- Purpose: the bearing of a slow hinge on an exercise machine. The same piece serves three hinges: a foot plate, a leg lever and a press frame.
- It crosses a steel frame tube 50 mm wide, square or round, and is fixed in it for good. The tube can take a cross hole of up to 16 mm.
- It turns on a plain 10 mm steel shank, greased.
- At the tightest hinges, the ears at its two ends stand 56 mm apart inside. The frame tube must not rub on them.
- Load: up to 1,850 N square to the shank, swinging through no more than 120°.
- Needed: 60,000 a year.

Steel tube welded straight into the frame is the cheapest bearing that will do here. Over a 10 mm shank and 55 mm of length, 1,850 N is only 3.4 MPa, and the motion is slow and greased. There is no replaceable bush, so wear ends up in the frame. I accept that for home use.

The length of 55 mm leaves 0.5 mm at each ear and stands 2.5 mm proud of the frame tube on both sides, so only the sleeve's ends can touch.

The stock is 14 × 2 mm S235 tube with a 10 mm bore. Welding can pull that bore tight on the shank, so it is drilled through to 10.2 mm afterwards. That gives a running fit and trues the bore in one pass, and it leaves a 1.9 mm wall.

The model, in CadQuery:

```python
"""Pivot sleeve."""

import cadquery as cq

PIVOT_SLEEVE = (14, 2)
PIVOT_BORE = 10.2
SLEEVE_LENGTH = 55

# The bore is drilled out past the tube's own inside diameter
result = (
    cq.Workplane("XY")
    .circle(PIVOT_SLEEVE[0] / 2)
    .circle(PIVOT_BORE / 2)
    .extrude(SLEEVE_LENGTH)
)
```
